This plate is the floor of a small four-rotor camera aircraft; with a like plate 18 mm above, it joins the four arms. Measured from its centre, x forward, the arms lie at 45° to x. Each arm's clamp block, 22 mm long and 25 wide, is centred 64 mm out, with M2.5 screws 7 mm either way along the arm and 9.5 across, and one more on the arm's line 70 mm out. M2.5 studs pass at (±35.9, ±16.4) and (±16.4, ±35.9), M3 board screws at (±21.6, 0) and (0, ±21.6), and M2 housing screws at (34.5, ±10.2). Wall panels stand on it between the arms; their outer faces follow 40 mm radii that come within 36.4 mm of the centre. A rotor lifts up to 9.2 N, 225 mm out. Light rain; low mass matters; 120 a year.

The plate is flat and all its features go through, so it is laser-cut from 1.5 mm 6061-T6 and anodised against rain.

Its outline is a cross. Four stubs, 28 mm wide, run out to 74 mm under the clamps. The hollows between them follow the panels and leave out metal that would carry nothing.

At the inner clamp screws the lift's moment is 9.2 N x 168 mm = 1.55 N m. The two plates take it as a pair of forces 19.5 mm apart, 79 N each. Beside the two screw holes 22.6 x 1.5 mm remains, so the stress is 2.3 MPa. Strength is therefore no issue, and the thickness serves stiffness.

Clearance holes are 2.2, 2.7 and 3.2 mm for M2, M2.5 and M3. The housing screws keep 2 mm of metal to the edge. Four 14 x 3 mm slots lie 30 mm from the centre.

The part in build123d (millimetres):

```python
"""Lower plate."""

from math import cos, radians, sin, sqrt
from build123d import *

ARM_ANGLES = (-45, -135, 135, 45)  # front right, rear right, rear left, front left
CLAMP_R = 64  # from the centre to the middle of an arm's clamp block
M2_CLEAR, M25_CLEAR, M3_CLEAR = 2.2, 2.7, 3.2
PLATE_T, PLATE_CORNER = 1.5, 1.5
STUB_R, STUB_W, WAIST_R = 74, 28, 40
WAIST_CENTRE = (STUB_W / 2 + WAIST_R) * sqrt(2)
WAIST = WAIST_CENTRE - WAIST_R
STANDOFF_INSET = 3.7
STANDOFF_ANGLE = 22
STANDOFF_X = WAIST_CENTRE - (WAIST_R + STANDOFF_INSET) * cos(radians(STANDOFF_ANGLE))
STANDOFF_Y = (WAIST_R + STANDOFF_INSET) * sin(radians(STANDOFF_ANGLE))
END_STANDOFFS = [(sx * STANDOFF_X, sy * STANDOFF_Y) for sx in (1, -1) for sy in (1, -1)]
STANDOFFS = [(y, x) for x, y in END_STANDOFFS] + END_STANDOFFS
FLOOR_VENT, FLOOR_VENT_R = (3, 14), 30
NOSE_SCREWS = [(34.5, 10.2), (34.5, -10.2)]
CLAMP_SCREWS = [(x, y) for x in (-7, 7) for y in (-9.5, 9.5)]
KEY_AT = (6, 0)
STACK_ANGLE, STACK_PITCH = 45, 30.5  # the standard board pattern, its edges toward the arms


def turned(angle, x, y):
    """The point x, y turned about the origin."""
    return x * cos(radians(angle)) - y * sin(radians(angle)), x * sin(radians(angle)) + y * cos(radians(angle))


def at_clamps(points):
    """Points about a root clamp's middle, repeated at all four arms."""
    return [turned(angle, CLAMP_R + x, y) for angle in ARM_ANGLES for x, y in points]


STACK_HOLES = [(u * STACK_PITCH / 2, v * STACK_PITCH / 2) for u in (1, -1) for v in (1, -1)]
STACK_SCREWS = [turned(STACK_ANGLE, *hole) for hole in STACK_HOLES]


def body_outline(inset=0):
    """A cross of four stubs with hollow waists."""
    half, flank = STUB_W / 2 - inset, STUB_W / 2 + WAIST_R
    with BuildSketch() as outline:
        with BuildLine():
            for angle in ARM_ANGLES:
                Polyline(*[turned(angle, x, y) for x, y in ((flank, -half), (STUB_R, -half), (STUB_R, half), (flank, half))])
                ThreePointArc(turned(angle, flank, half), turned(angle + 45, WAIST - inset, 0), turned(angle + 90, flank, -half))
        make_face()
    return outline.sketch


def frame_plate_outline():
    with BuildSketch() as outline:
        add(body_outline())
        fillet(outline.vertices().sort_by_distance((0, 0, 0))[-8:], PLATE_CORNER)
    return outline.sketch


def lower_plate_holes():
    return [(NOSE_SCREWS, M2_CLEAR), (at_clamps([*CLAMP_SCREWS, KEY_AT]) + STANDOFFS, M25_CLEAR), (STACK_SCREWS, M3_CLEAR)]


with BuildPart() as plate:
    with BuildSketch():
        add(frame_plate_outline())
        with PolarLocations(FLOOR_VENT_R, 4):
            SlotOverall(FLOOR_VENT[1], FLOOR_VENT[0], rotation=90, mode=Mode.SUBTRACT)
    extrude(amount=PLATE_T)
    for points, d in lower_plate_holes():
        with Locations(*points):
            Hole(d / 2)

result = plate.part
```
